A clear polypropylene well plate needs a coloured border that takes laser lettering, marks the front right corner and closes the gap round its wells; no colour may touch a sample. Heights are from the base, plan sizes centred. Above 41.8 mm the gap runs from the well block, 109.6 × 73.6 mm, to the skirt's 0.8 mm lip, 123.9 × 81.6 mm outside. Lip and 16 crossing ribs end at 42.5 mm, the sealing rims at 44.1 mm. The marked corner is cut 6 mm at 45°, with 2.8 mm of depth for marking and wall together, above a ledge between 4.6 and 6.1 mm. The next plate's foot, open 122.9 × 80.6 mm, drops round the border until stops 0.8 mm above its sole land; its webs, 1.2 mm up, must clear the rims. That plate weighs 3.1 N full. Spins reach 5,000 g. We make 2,000,000 a year.

The border has to stay on through a spin without clips, so it is injection moulded straight onto the body, in the same polypropylene so that it fuses. Pigment and laser additive go in this piece only.

The next plate sets the top face. Its webs sit 0.4 mm above its stops, so the deck must reach at least 43.7 mm to keep them off the rims. At 43.8 mm they clear by 0.1 mm, and the rims still stand 0.3 mm proud for the seal. The deck is 2 mm thick, and 1.3 mm over the ribs, which key into it.

Its outer edge, 122.3 × 80.0 mm, leaves the top of the skirt's lip bare for the mould to shut on, and gives the next foot about 0.3 mm of play a side. A 0.4 mm edge radius leads that foot on.

The leg is 2 mm thick, which leaves 0.8 mm of clear wall behind it. It ends in a 1.6 mm peg through the ledge, gated from below, outside the wells. The bond under spin is to be tested.

The part in CadQuery (millimetres):

```python
"""Border."""

from math import radians, sqrt, tan
import cadquery as cq

HEIGHT = 44.1
DRAFT = 0.5
SLOPE = tan(radians(DRAFT))
FOOT_L, FOOT_W = 127.76, 85.48
FLANGE = 6.1
LEDGE_UNDER = 4.6  # the foot's inside slopes up to the skirt's, and to the ledge at the cut corner
SKIRT_L, SKIRT_W, SKIRT_R = 124.5, 82.2, 2
CORNER_CUT = 6
COLUMNS, ROWS, PITCH = 12, 8, 9
MOUTH, MOUTH_R = 8.2, 1
OUTER_WALL = 1.4  # of the block under the deck: it bears the liquid's pressure in a centrifuge
BLOCK_L = (COLUMNS - 1) * PITCH + MOUTH + 2 * OUTER_WALL
BLOCK_W = (ROWS - 1) * PITCH + MOUTH + 2 * OUTER_WALL
BLOCK_R = MOUTH_R + OUTER_WALL
BORDER = 2
RIM_RISE = 0.3  # the sealing rims stand so far above the deck
NECK_WALL = 1.2  # in the deck
LIP = 0.8  # the skirt's top edge round the deck
KEY = 0.7  # lip and ribs reach so far up the deck
DECK_EDGE = 0.4  # leads the next plate's foot on
LEG_WRAP = 1.8
PEG_D = 1.6  # the leg runs through the ledge, and is gated there from below
DECK_TOP = HEIGHT - RIM_RISE
DECK_UNDER = DECK_TOP - BORDER
LIP_TOP = DECK_UNDER + KEY
PEG_IN = CORNER_CUT / 2 + BORDER / 2 / sqrt(2)
PEG_AT = (SKIRT_L / 2 - PEG_IN, PEG_IN - SKIRT_W / 2)
RIB_COLUMNS, RIB_ROWS = (1, 5, 8, 12), (1, 3, 6, 8)
RIB_TOP = 2


def tapered(plan, start, end):
    """The plan drawn from height start to height end, up or down, narrowing by the draft."""
    prism = plan.extrude(abs(end - start), taper=DRAFT)
    if end < start:
        prism = prism.mirror("XY")
    return prism.translate((0, 0, start))


def rounded(length, width, radius, inset=0):
    plan = (
        cq.Sketch()
        .rect(length - 2 * inset, width - 2 * inset)
        .vertices()
        .fillet(radius - inset)
        .reset()
    )
    return cq.Workplane("XY").placeSketch(plan)


def skirt_plan(z, inset=0, corner_inset=0):
    """The skirt's outline at height z, with its sides and its cut corner set in."""
    lean = (z - FLANGE) * SLOPE
    side, corner = lean + inset, lean + corner_inset
    plan = (
        cq.Sketch()
        .rect(SKIRT_L - 2 * side, SKIRT_W - 2 * side)
        .vertices(">X and <Y")
        .chamfer(CORNER_CUT + sqrt(2) * corner - 2 * side)
        .reset()
        .vertices("<X or >Y")
        .fillet(SKIRT_R - side)
        .reset()
    )
    return cq.Workplane("XY").placeSketch(plan)


# Plates through the rib columns and rows, from the deck's underside
across = (
    cq.Workplane("XY")
    .pushPoints([((column - (COLUMNS + 1) / 2) * PITCH, 0) for column in RIB_COLUMNS])
    .rect(RIB_TOP, FOOT_W)
)
along = (
    cq.Workplane("XY")
    .pushPoints([(0, ((ROWS + 1) / 2 - row) * PITCH) for row in RIB_ROWS])
    .rect(FOOT_L, RIB_TOP)
)

# The top of the well block, which rises through the deck
neck = tapered(
    rounded(BLOCK_L, BLOCK_W, BLOCK_R, OUTER_WALL - NECK_WALL), DECK_UNDER, HEIGHT
)

# The outside of the plate: skirt and deck
deck = tapered(skirt_plan(LIP_TOP, LIP), LIP_TOP, DECK_TOP).edges(">Z").fillet(DECK_EDGE)
outside = tapered(skirt_plan(FLANGE), FLANGE, LIP_TOP).union(deck)

# What the body leaves free for the border: a seat round the rim, and a recess down the cut corner
wrap, step = CORNER_CUT + LEG_WRAP, sqrt(2) * BORDER - LEG_WRAP
recess = (
    cq.Workplane("XY", origin=(SKIRT_L / 2, -SKIRT_W / 2, 0))
    .polyline([(-wrap, step), (-wrap, 0), (0, 0), (0, wrap), (-step, wrap)])
    .close()
    .offset2D((DECK_TOP - FLANGE) * SLOPE, "intersection")
)
peg = cq.Workplane("XY").pushPoints([PEG_AT]).circle(PEG_D / 2)

room = (
    tapered(skirt_plan(LIP_TOP, LIP, LIP), LIP_TOP, DECK_UNDER)
    .union(tapered(skirt_plan(LIP_TOP), LIP_TOP, DECK_TOP))
    .cut(tapered(across, DECK_UNDER, LIP_TOP))
    .cut(tapered(along, DECK_UNDER, LIP_TOP))
    .cut(neck)
    .union(tapered(recess, DECK_TOP, FLANGE))
)

border = room.intersect(outside).union(tapered(peg, FLANGE, LEDGE_UNDER))

result = border
```
